- Keeps the metal rims of six capacitor cans off the copper of the circuit board they are soldered to. Up to 15 V between neighbours.
- Datum: centre of the board, which is 124 mm (x) by 108 mm (y) where the cells stand. x and y are seen from the board's side, with the cans behind it.
- Cans: 35 mm across, at x = 0 and ±41.2, y = ±24.
- Tabs: 6.6 x 0.7 mm, two per can, passing through to the board. In the +y row, measured from the can's centre, one is at (11.4, 0) with its width along y, the other at (-7, -4.4) with its width along x. The -y row is turned by 180°.
- Four plastic posts, 12.7 mm across, must touch the board itself at x = ±20.6, y = ±44.
- Room between cans and board: 1 mm with the longest cells.
- Must stay in place while the cells are fitted. 6,000 a year.

At 15 V any sound solid layer insulates well enough; what matters is that a can's rim doesn't cut through it. Vulcanised fibre is tough and comes as self-adhesive sheet, so it stays on the board while the cells go in. At 0.5 mm it uses half of the room available.

A flat outline with holes is a job for a steel-rule die, which cuts everything in one stroke. The slots fit the tabs one way up only, so the order must say which face carries the adhesive: the top one in the program. On the other face, both slots of every can would miss their tabs: in the +y row they would lie at (-11.4, 0) and (7, -4.4).

The sheet covers the full 124 x 108 mm, with 4 mm corners. Four holes of 13.8 mm clear the posts by 0.55 mm all round, so the posts bear on the board and not on fibre. Twelve slots, 9 x 3 mm, leave more than 1 mm round each tab. That allows for placing the sheet by hand, and the slots still lie well inside the cans' rims.

CAD program (build123d, mm):

```python
"""Insulating sheet. Lies between the cans' rims and the board's copper.

z = 0 on the cans' side; the top face carries the adhesive and sticks to the board.
"""

from build123d import *

SIDES = (1, -1)  # along y: plus, then minus
BOARD_W = 124
BOARD_L = 108
BOARD_R = 4
CELL_PITCH = 41.2
ROW_Y = 24
TABS = [(11.4, 0, 90), (-7, -4.4, 0)]  # x, y and angle of the plus and the minus tab
STRING = [(s * n * CELL_PITCH, s * ROW_Y, 90 - 90 * s) for s in SIDES for n in (1, 0, -1)]  # from plus to minus
STANDOFF_Y = 44
STANDOFF_XY = [(a * CELL_PITCH / 2, b * STANDOFF_Y) for a in SIDES for b in SIDES]
POST_D = 13.8
SHEET_T, SHEET_SLOT_L, SHEET_SLOT_W = 0.5, 9, 3


def places(rows):
    return [Location((x, y, 0), (0, 0, angle)) for x, y, angle in rows]


with BuildPart() as sheet:
    with BuildSketch():
        RectangleRounded(BOARD_W, BOARD_L, BOARD_R)
        with Locations(STANDOFF_XY):
            Circle(POST_D / 2, mode=Mode.SUBTRACT)
        with Locations(places(STRING)), Locations(places(TABS)):
            SlotOverall(SHEET_SLOT_L, SHEET_SLOT_W, mode=Mode.SUBTRACT)
    extrude(amount=SHEET_T)

result = sheet.part
```
